- Front frame of a touch screen that patients and therapists handle.
- Datum: the front rim of the screen's formed ABS case, 281 x 209 mm with 13 mm corners. The rim's wall is about 2.3 mm thick.
- Panel computer: glass 263 x 191 mm, centred. Its front lies 7.5 mm ahead of the datum. The panel goes in from the front after the frame is on the case.
- Only light touch loads; the panel is screwed to the back of the case.
- Wiped with disinfectant many times a day.
- 200 frames a year.

A flat frame with a large window suits routing from sheet: no mould is needed for 200 a year. ABS matches the case and bonds to it.

The sheet is 8 mm thick, so the frame stands 0.5 mm proud of the glass and takes a knock first. The window is 265 x 193 mm, 1 mm clear of the glass all round, and lets the panel in from the front. Left open, this gap would let disinfectant run into the case and reach the panel's electronics. So once the panel is screwed in, the gap is filled all round with neutral-cure silicone, 1 mm wide and about 3 mm deep, flush with the glass. Nothing backs the joint, so the silicone is a paste that doesn't sag, and it cures before the screen is first wiped. To change the panel, the joint is cut out with a blade and laid anew. The window's corners are 5 mm, which the cutter leaves in one pass.

Outside, the frame measures 283 x 211 mm with 14 mm corners. It covers the case's rim with 1 mm to spare, which hides small differences in the formed part. The front edge is rounded to 4 mm for hands and cloths. A tab 72 mm wide extends 16 mm below the lower edge.

The part in FreeCAD (millimetres):

```python
"""Screen bezel."""

import math

import FreeCAD as App
import Part
from FreeCAD import Vector

SCREEN_W = 283
SCREEN_H = 211
SCREEN_R = 14
BEZEL_T = 8
GLASS = (263, 191)
CHIN = (72, 16)


def rounded_polygon(points):
    """Face through corners (x, y, radius)."""
    corners = [Vector(x, y, 0) for x, y, r in points]
    arcs = []
    for i, (x, y, r) in enumerate(points):
        corner = corners[i]
        back = (corners[i - 1] - corner).normalize()
        ahead = (corners[(i + 1) % len(corners)] - corner).normalize()
        half_angle = back.getAngle(ahead) / 2
        setback = r / math.tan(half_angle)
        middle = (back + ahead).normalize() * (r / math.sin(half_angle) - r)
        arcs.append((corner + back * setback, corner + middle, corner + ahead * setback))

    edges = []
    for i, (start, middle, end) in enumerate(arcs):
        edges.append(Part.LineSegment(arcs[i - 1][2], start).toShape())
        edges.append(Part.Arc(start, middle, end).toShape())
    return Part.Face(Part.Wire(edges))


BEZEL_EDGE = 4


def bezel_outline():
    (w, h), half, low = CHIN, SCREEN_W / 2, SCREEN_H / 2
    return rounded_polygon([
        (-half, low, SCREEN_R),
        (-half, -low, SCREEN_R),
        (-w / 2, -low, 7),
        (-w / 2, -low - h, 7),
        (w / 2, -low - h, 7),
        (w / 2, -low, 7),
        (half, -low, SCREEN_R),
        (half, low, SCREEN_R),
    ])


def bezel_window():
    """It clears the glass by 1 all round; silicone fills this gap once the panel is screwed in."""
    x, y = GLASS[0] / 2 + 1, GLASS[1] / 2 + 1
    return rounded_polygon([(-x, y, 5), (-x, -y, 5), (x, -y, 5), (x, y, 5)])


bezel = bezel_outline().extrude(Vector(0, 0, BEZEL_T))
top_edges = [e for e in bezel.Edges if e.CenterOfMass.z > BEZEL_T - 0.001]
bezel = bezel.makeFillet(BEZEL_EDGE, top_edges)
bezel = bezel.cut(bezel_window().extrude(Vector(0, 0, BEZEL_T)))

result = bezel
Part.show(result)
```
